Between a robotic mower's bumper and its light strip lies a panel that the dock reaches through. Datum: ground below the rear axle's middle; x forward, y left, z up, mm.
- Bumper below: top edge z 84, plan (442,0) (434,±85) (420,±116) (395,±138) (364,±148). Beside the panel's ends its shoulder falls outward, to z 69 at y ±176. It slides 8 rearward and must not rub.
- Shell behind: its front edge runs from (x,z) (351,86) to (386,170), its inner face there at about y ±165 at z 86 and ±127 at z 157; no gap may show.
- Above: a light strip 8 high, stuck on at z 157, and a lens with a 2 mm flange. This part presses that flange up against the shell's bosses at z 169.6, by 3.9 screws from below at (413,±28) and (403,±70).
- Dock: a tongue 70 wide enters between z 118 and 126, over contacts at y ±20, z 116.5. The mower may arrive slightly askew.
- Sun, rain, light knocks; 20,000 a year.

ASA keeps its colour in the sun, and injection moulding gives the curved 2.5 mm skin. The panel starts at z 86, 2 mm above the bumper, and follows its plan, leaning back toward the light strip. At the sides it runs 9 mm behind the shell's edge, so no gap shows from the side. That alone would leave one from ahead: the shell stands about 15 mm outside the panel at the foot and 5 mm at the top, and one would look in past the panel's end. So each rear edge has a 2 mm wall turned outward, about 15 mm wide at the foot and 5 mm at the flange, ending 1 to 2 mm short of the shell's skin. Its lower edge falls with the bumper's shoulder, from z 87 at the panel to z 78.5 at the outer end, about 3 mm above the shoulder, and stays clear as the bumper moves; ended level at z 86, it would leave an opening up to 11 mm high. Its top stands 6 mm above the flange, behind the ends of light strip and lens, where a slit up to 4 mm wide would show beside the lens. The wall takes a slide in the mould on each side.

The charging port is 106 mm wide at the bottom, 76 at the top and 20 high. At the tongue's level that leaves several millimetres each side for a skewed arrival. It needs a slide in the mould, pulled forward.

A flange at z 157 carries the light strip; its middle is open. Four hollow wells rise from it to z 167.6. They clamp the lens's 2 mm flange against the shell's bosses, so four screws hold both panel and lens. The screw heads sit deep inside the wells.

The part in build123d (millimetres):

```python
"""Nose panel."""

import functools
import math
from build123d import *

SKIN = 2.5
THIN = 2.0
DRAFT, GAP = 1.0, 0.4  # the usual draft; the seam between two covers
CLEAR = 4.4
FENDER = [(351, 86), (386, 170)]  # the shell's front edge, from the sill to the light strip
NOSE_FOOT = [(290, 0), (292, 80), (305, 135), (335, 151), (364, 148), (395, 138), (420, 116), (434, 85), (440, 45), (442, 0)]
NOSE_TOP = [(290, 0), (292, 70), (305, 115), (335, 128), (360, 127), (386, 119), (407, 106), (422, 82), (429, 44), (431, 0)]
NOSE_Z, LENS_Z = (86, 157), 170
NOSE_SCREWS = [(413, 28), (403, 70)]
PORT = [(53, 108), (38, 128)]  # the charging port as (y, z)
END_WALL = [(140, 93), (166, 78.5), (166, 86), (160, 104), (151.5, 122), (140, 142), (124.5, 163)]  # over the bumper's shoulder and up inside the shell's skin, as (y, z)


def slope(degrees):
    return math.tan(math.radians(degrees))


def pairs(points):
    """Each point and its twin on the other side."""
    return [(p[0], s * p[1], *p[2:]) for p in points for s in (-1, 1)]


def outline(half):
    """A plan, anticlockwise, from the corners of its left side listed from rear to front."""
    return [(x, -y) for x, y in half] + list(half[::-1])


def mitre(a, b):
    """The step that lies 1 from two faces with the normals a and b."""
    return (a + b) / (1 + a.dot(b))


def rounded(points, radii):
    """A closed wire through corners, each rounded to its radius."""
    p, edges, arcs = [Vector(v) for v in points], [], []
    for k, r in enumerate(radii):
        if not r:
            arcs.append([p[k]] * 3)
            continue
        a, b = (p[k - 1] - p[k]).normalized(), (p[(k + 1) % len(p)] - p[k]).normalized()
        half = math.radians(a.get_angle(b)) / 2
        arcs.append((p[k] + a * (r / math.tan(half)), p[k] + (a + b).normalized() * (r / math.sin(half) - r), p[k] + b * (r / math.tan(half))))
    for k, r in enumerate(radii):
        edges += [Edge.make_three_point_arc(*arcs[k])] if r else []
        edges.append(Edge.make_line(arcs[k][2], arcs[(k + 1) % len(p)][0]))
    return Wire(edges)


def grown(corners, radii, by, z):
    """The wire of a plan at height z, moved outward."""
    p = [Vector(c) for c in corners]
    radii = radii if isinstance(radii, (list, tuple)) else [radii] * len(p)
    hand = math.copysign(1, sum(p[k - 1].cross(p[k]).Z for k in range(len(p))))
    out = [(p[k] - p[k - 1]).cross(Vector(0, 0, hand)).normalized() for k in range(len(p))]
    turns = [(out[k], out[(k + 1) % len(p)]) for k in range(len(p))]
    return rounded([v + mitre(a, b) * by + Vector(0, 0, z) for v, (a, b) in zip(p, turns)],
                   [r and max(r + by * math.copysign(1, a.cross(b).Z * hand), 0.3) for r, (a, b) in zip(radii, turns)])


def prism(corners, root, tip, radii=0, grow=0.0, draft=DRAFT, plane=Plane.XY):
    """A plan drawn from its root to its tip, where it is smaller by the draft."""
    if not draft:
        return plane * Solid.extrude(Face(grown(corners, radii, grow, root)), (0, 0, tip - root))
    return plane * Solid.make_loft([grown(corners, radii, grow, root), grown(corners, radii, grow - abs(tip - root) * slope(draft), tip)], True)


def peg(x, y, root, tip, d, draft=0.6, plane=Plane.XY):
    """A boss or hole, d across at its tip."""
    at, length = Plane((x, y, root), z_dir=(0, 0, tip - root)), abs(tip - root)
    return plane * (Solid.make_cone(d / 2 + length * slope(draft), d / 2, length, at) if draft else Solid.make_cylinder(d / 2, length, at))


def bore(x, y, z0, z1, d, plane=Plane.XY):
    return peg(x, y, z0, z1, d, 0, plane)


def beyond(point, normal):
    """All that lies past a plane."""
    return Plane(point, z_dir=normal) * Solid.make_box(2000, 2000, 1000, Plane((-1000, -1000, 0)))


FRONT = Plane((0, 0, 0), (0, 1, 0), (1, 0, 0))  # (y, z) as seen from the front; heights run forward


def upright(half):
    """An outline across the mower, from the (y, z) of its left side listed upward."""
    return [*half, *((-y, z) for y, z in half[::-1])]


def stack(rings, wall=0.0, ruled=True):
    """A solid through closed rings, from a level bottom ring up to a level top ring. With wall: the room inside it, open below."""
    grid = [[Vector(p) for p in r] + [Vector(x, -y, z) for x, y, z in r[-2:0:-1]] for r in rings]
    count, up, wires = len(grid[0]), Vector(0, 0, 1), []
    steps = [sum((r[(k + 1) % count] - r[k]).length for r in grid) / len(grid) for k in range(count)]
    for i, ring in enumerate(grid):
        points = []
        for k, p in enumerate(ring):
            along = (ring[(k + 1) % count] - p) * (steps[k - 1] / steps[k]) + (p - ring[k - 1]) * (steps[k] / steps[k - 1])
            normals = [(grid[j + 1][k] - grid[j][k]).cross(along).normalized() for j in (i - 1, i) if 0 <= j < len(grid) - 1]
            points.append(p - mitre(normals[0], normals[-1] if 0 < i < len(grid) - 1 else up) * wall)
        wires.append(Wire([Edge.make_spline(points, periodic=True, parameters=[sum(steps[:k]) for k in range(count + 1)])]))
    return Solid.make_loft(wires, ruled)


def level(plan, z, grow=0.0):
    """A ring at one height, a little larger or smaller about the middle of the nose."""
    return [(x + grow * (x - 340) / 100, y + grow * y / 140, z) for x, y in plan]


def plus(*shapes):
    add(list(shapes), clean=False)


def minus(*shapes):
    add(list(shapes), mode=Mode.SUBTRACT, clean=False)


@functools.cache
def nose_body(wall=0.0):
    return stack([level(NOSE_FOOT, NOSE_Z[0]), level(NOSE_TOP, NOSE_Z[1])], wall)


def behind_fender(lap):
    """All that lies behind the shell's front edge by more than lap."""
    (x0, z0), (x1, z1) = FENDER
    return beyond((x0 - lap, 0, z0), (z0 - z1, 0, x1 - x0))


def nose_middle(z0, z1):
    """The open middle of the flanges of nose panel and lens."""
    return prism(outline([(300, 114), (380, 111), (394, 98), (395, 60), (404, 40)]), z0, z1, (0, 10, 10, 10, 10) + (10, 10, 10, 10, 0), draft=0)


def port():
    return prism(upright(PORT), 420, 480, 2, draft=-1.5, plane=FRONT)


def end_walls():
    """Fill the view between the panel's rear edges and the shell; the room inside and the rear cut leave them 2 thick."""
    return prism(upright(END_WALL), 330, 390, draft=0, plane=FRONT) & behind_fender(6.8)


@functools.cache
def make_nose():
    top = LENS_Z - GAP - THIN
    with BuildPart() as nose:
        add(nose_body())
        plus(end_walls())
        minus(nose_body(SKIN))
        minus(behind_fender(9), nose_middle(140, 170), port())
        # Screw wells that carry the lens
        plus(*(peg(x, y, NOSE_Z[1] - 1, top, 12.4, DRAFT) for x, y in pairs(NOSE_SCREWS)))
        minus(*(cut for x, y in pairs(NOSE_SCREWS) for cut in (peg(x, y, NOSE_Z[1] - 4, top - SKIN, 8.4, DRAFT), bore(x, y, 150, 175, CLEAR))))
    return nose.part


result = make_nose()
```
